A robot vacuum steers by letting its driven axle swivel freely about a vertical drive shaft. Design the piece that carries the axle. Datum: the point where axle (y) and shaft (z, up) cross.

- Shaft: a steel journal of 4 mm from z = 6.8 up, through the gearbox's flat floor at z = 12.5.
- Mitre gears, of acetal: one on the shaft, one on the axle, 5.7 mm in radius, with backs 6.8 mm from the datum. They mesh truly when they bear on this piece, and it bears on the gearbox.
- Axle: steel, 3 mm. Wheel hubs begin at y = ±8.6, and the tyres, once stretched on, are about 9.3 mm in radius.
- A cover closes the underside at z = 0. It has holes of 2.3 mm at x = ±10.1, each in a seat 4.6 mm wide and 0.6 mm deep.
- The well around it is 34.2 mm across. At its edge a ring, 31.4 mm across inside, hangs 1 mm below the gearbox's floor.

It carries 1.1 N, swivels at up to 228 rpm, and sees 119 mN·m if the motor is blocked. A hard landing must not bend the shaft. 100,000 a year.

Everything here runs on steel or on plastic faces, so the carrier is moulded in acetal, which needs no bushes. The gears' backs are acetal too, a pair that wears fast when dry, so those faces must be greased.

Its gear room is 12.4 x 13.8 mm, 0.5 mm clear of the gears' sides. The side walls hold the upper halves of the axle's 3.1 mm bearings and end at y = ±8.4, short of the hubs. Two bosses take 2 mm screws and enter the cover's seats, which locates it.

The swivel bore is 4.1 mm and about 5.6 mm long. Its neck comes down to the shaft gear's back, and a 6.8 mm collar on top meets the gearbox floor, each with 0.05 mm of play. Such a small collar adds little drag to the swivel.

A 30 mm disc passes over the tyres with 0.3 mm to spare. Its raised rim stays 0.8 mm below the gearbox. Play in the bore lets the rim tilt by 14.5 x 0.1/5.6, about 0.3 mm, so it runs free and touches only in a hard landing, when it spares the shaft.

The part in build123d (millimetres):

```python
"""Wheel carrier. Its origin lies where the axle crosses the swivel's axis."""

import math
from build123d import *

WALL = 1.6
THIN = 1.4  # walls of the small housings
DRAFT = 1
LEAST_DRAFT = 0.5
THIN_COVE = THIN / 2
RUN_OUT = 0.01  # a fillet runs out this far under the face that it blends into
LEAD_IN = 0.3
SNUG = 0.1  # a bore is this much larger than the steel that runs in it
TURRET_PILOT = 1.6
BODY_R = 110
TYRE_D = 18
AXLE_H = TYRE_D / 2
SWIVEL_D = 4
GEAR_SEAT_D = 3
THRUST = 0.05  # the bevel gears mesh truly when they bear on the carrier, and the carrier on the gearbox
CARRIER_D, CARRIER_H, CARRIER_L, CARRIER_W, CARRIER_SCREW_X = 30, 18.6, 15.2, 16.8, 10.1
KNOCK_GAP = 0.8  # over the carrier's rim, which uses 0.35 of it when the wheels push
BEVEL_BACK = 6.8
CASE_H = 21.5
CUT = Mode.SUBTRACT
SIDES = (-1, 1)


def slope(degrees):
    return math.tan(math.radians(degrees))


def revolved(*profile):
    with BuildPart() as feature:
        with BuildSketch(Plane.XZ) as section:
            with BuildLine():
                Polyline(*[corner[:2] for corner in profile], close=True)
            make_face()
            for r, height, radius in [corner for corner in profile if len(corner) == 3]:
                fillet(section.vertices().sort_by_distance((r, height, 0))[0], radius)
        revolve(axis=Axis.Z)
    return feature.part


def blended(feature, start, end, root=0.0, tip=0.0):
    """The feature with a fillet of radius root round its foot at start, and one of radius tip round its end."""
    if not root and not tip:
        return feature
    ground = Plane(origin=(0, 0, start), z_dir=(0, 0, end - start))
    with BuildPart() as form:
        add(feature)
        if tip:
            fillet(form.edges().filter_by_position(Axis.Z, end - 0.001, end + 0.001), tip)
        if root:
            with Locations(ground):
                Cylinder(2 * BODY_R, WALL, align=(Align.CENTER, Align.CENTER, Align.MAX))
            fillet(form.faces().filter_by_position(Axis.Z, start - 0.001, start + 0.001)[0].inner_wires().edges(), root)
            split(bisect_by=ground)
    return form.part


def sunk(start, end, root):
    """Where a feature starts: just under the face that it stands on, if its foot is filleted."""
    return start - math.copysign(RUN_OUT, end - start) if root else start


def turned(*profile, mode=Mode.ADD):
    """A revolve about z through (radius, height) corners; a third number rounds that corner."""
    add(revolved(*profile), mode=mode)


def peg(d, start, end, lean=DRAFT, mode=Mode.ADD, root=0.0, tip=0.0):
    """A round boss or core pin: d across at start, narrowing toward end."""
    start = sunk(start, end, root)
    cone = revolved((0, start), (d / 2, start), (d / 2 - abs(end - start) * slope(lean), end), (0, end))
    add(blended(cone, start, end, root, tip), mode=mode)


def bore(d, start, end, through=False, lead=LEAD_IN):
    """A straight hole from start to end, with a lead-in at its mouth, or at both."""
    step = math.copysign(lead, end - start)
    far = [(d / 2, end - step), (d / 2 + lead, end)] if through else [(d / 2, end)]
    turned((0, start), (d / 2 + lead, start), (d / 2, start + step), *far, (0, end), mode=CUT)


def pilot(d, start, end, lead=LEAD_IN):
    """A drafted blind hole, d across where its screw or pin bites."""
    step, r = math.copysign(lead, end - start), d / 2 + 0.03
    turned((0, start), (r + lead, start), (r, start + step), (r - abs(end - start) * slope(LEAST_DRAFT), end), (0, end), mode=CUT)


def raised(outline, start, end, lean=DRAFT, mode=Mode.ADD, root=0.0, tip=0.0):
    """An extrusion of the outline from start, narrowing toward end."""
    start = sunk(start, end, root)
    pull = Plane(origin=(0, 0, start), z_dir=(0, 0, end - start))
    with BuildPart() as feature:
        extrude(outline.moved(Pos(0, 0, start)), abs(end - start), dir=pull.z_dir)
        if lean:
            draft([face for face in feature.faces() if abs(face.normal_at().Z) < 0.5], pull, lean)
    add(blended(feature.part, start, end, root, tip), mode=mode)


def oblong(length, width, r=0.0):
    with BuildSketch() as outline:
        RectangleRounded(length, width, r) if r else Rectangle(length, width)
    return outline.sketch


def block(length, width, start, end, r=0.0, lean=DRAFT, mode=Mode.ADD, root=0.0, tip=0.0):
    raised(oblong(length, width, r), start, end, lean, mode, root, tip)


CARRIER_ROOM = (CARRIER_L - 2 * THIN, 2 * (BEVEL_BACK + 2 * THRUST))

disc, top, neck = CARRIER_H - AXLE_H, CASE_H - AXLE_H, BEVEL_BACK + THRUST
flare = 2 * disc * slope(LEAST_DRAFT)
with BuildPart() as carrier:
    peg(CARRIER_D, disc, disc + THIN)
    peg(SWIVEL_D + 2 * THIN, disc + THIN, top - THRUST, root=THIN_COVE)  # the thrust collar
    rim = CARRIER_D / 2 - 0.5
    turned((rim - 1.3, disc + THIN), (rim, disc + THIN), (rim - 0.05, top - KNOCK_GAP), (rim - 1.25, top - KNOCK_GAP))  # touches only in a fall
    block(CARRIER_L + flare, CARRIER_W + flare, disc, 0, r=1.5, lean=LEAST_DRAFT, root=THIN_COVE)
    with Locations(*[(side * (CARRIER_SCREW_X - 2), 0) for side in SIDES]):
        block(2, 1.4, disc, 0, lean=LEAST_DRAFT)
    with Locations(*[(side * CARRIER_SCREW_X, 0) for side in SIDES]):
        peg(4.4, disc, -0.6, LEAST_DRAFT, root=THIN_COVE)
        pilot(TURRET_PILOT, -0.6, disc)
    block(*CARRIER_ROOM, 0, disc, r=0.9, lean=LEAST_DRAFT, mode=CUT, tip=THIN_COVE)
    peg(SWIVEL_D + 2 * THIN, disc, neck, root=THIN_COVE)
    bore(SWIVEL_D + SNUG, neck, top, lead=0.2)
    Cylinder((GEAR_SEAT_D + SNUG) / 2, CARRIER_W + 2, rotation=(90, 0, 0), mode=CUT)

result = carrier.part
```
